Two sliding carriages in a small X-Y machine are each pulled by an endless GT2 belt. One common piece must tie belt to carriage on both axes.

- Belt: 6 mm wide, 2 mm tooth pitch, 0.63 thick between teeth, teeth 0.7 high and about 1.4 wide at the root. Its smooth back lies on a flat seat of the carriage.
- The seat has two M2 threads 12 apart, one on each side of the belt.
- Pull along the belt: 26 N at most, in both directions, without slip.
- Room on the tighter carriage: 14 along the belt and 18.5 across, which is 9 on one side of the belt's middle and 9.5 on the other. The returning strand's teeth pass 9.6 above the seat.
- The belt must not be cut, and the piece must come off for a belt change.
- Each machine takes two, so 600 a year.

Friction alone would depend on how hard two M2 screws are tightened, so the belt's teeth carry the pull. The piece is a small plate, 12.5 x 17 x 3 mm, milled from 6061 and tumbled.

Its underside has a channel 8 mm wide and 0.6 mm deep. The belt is 0.63 mm thick between teeth, so it is pinched by 0.03 mm while the plate comes down almost flat on the seat. In the channel's floor are six grooves at 2 mm pitch. At 26 N each tooth carries 4.3 N.

Each groove has the shape that a 1.5 mm ball-nosed cutter leaves in one pass. It is 0.75 mm deep and takes a tooth 0.7 mm high, so no form cutter is needed.

Two 2.4 mm holes lie 12 mm apart, outside the channel. With 2 mm screw heads the stack is 5 mm high, well under the returning strand.

The part in build123d (millimetres):

```python
"""Belt clamp."""

from build123d import *

CLEAR = {2: 2.4, 3: 3.4, 4: 4.5}
BELT_PITCH = 2
CLAMP_L, CLAMP_W, CLAMP_T, CLAMP_SCREW_PITCH = 12.5, 17, 3, 12
CLAMP_CHANNEL_W, CLAMP_CHANNEL, CLAMP_GROOVE, CLAMP_GROOVE_L, CLAMP_TEETH = 8, 0.6, 1.5, 6.2, 6


def row(pitch, count):
    return [(k - (count - 1) / 2) * pitch for k in range(count)]


UP = (0, 0, 1)
ON, UNDER = (Align.CENTER, Align.CENTER, Align.MIN), (Align.CENTER, Align.CENTER, Align.MAX)


def facing(point, out):
    return Plane(point, z_dir=out).location


def drill(places, out, d, depth):
    with Locations(*[facing(p, out) for p in places]):
        Cylinder(d / 2, depth, align=UNDER, mode=Mode.SUBTRACT)


with BuildPart() as groove:  # takes one GT2 tooth
    with BuildSketch():
        SlotCenterToCenter(CLAMP_GROOVE_L, CLAMP_GROOVE, rotation=90)
        split(bisect_by=Plane.YZ)
    revolve(axis=Axis.Y)
with BuildPart() as clamp:
    Box(CLAMP_L, CLAMP_W, CLAMP_T, align=ON)
    Box(CLAMP_L, CLAMP_CHANNEL_W, CLAMP_CHANNEL, align=ON, mode=Mode.SUBTRACT)
    with Locations((0, 0, CLAMP_CHANNEL)), GridLocations(BELT_PITCH, 0, CLAMP_TEETH, 1):
        add(groove.part, mode=Mode.SUBTRACT)
    drill([(0, y, CLAMP_T) for y in row(CLAMP_SCREW_PITCH, 2)], UP, CLEAR[2], CLAMP_T)

result = clamp.part
```
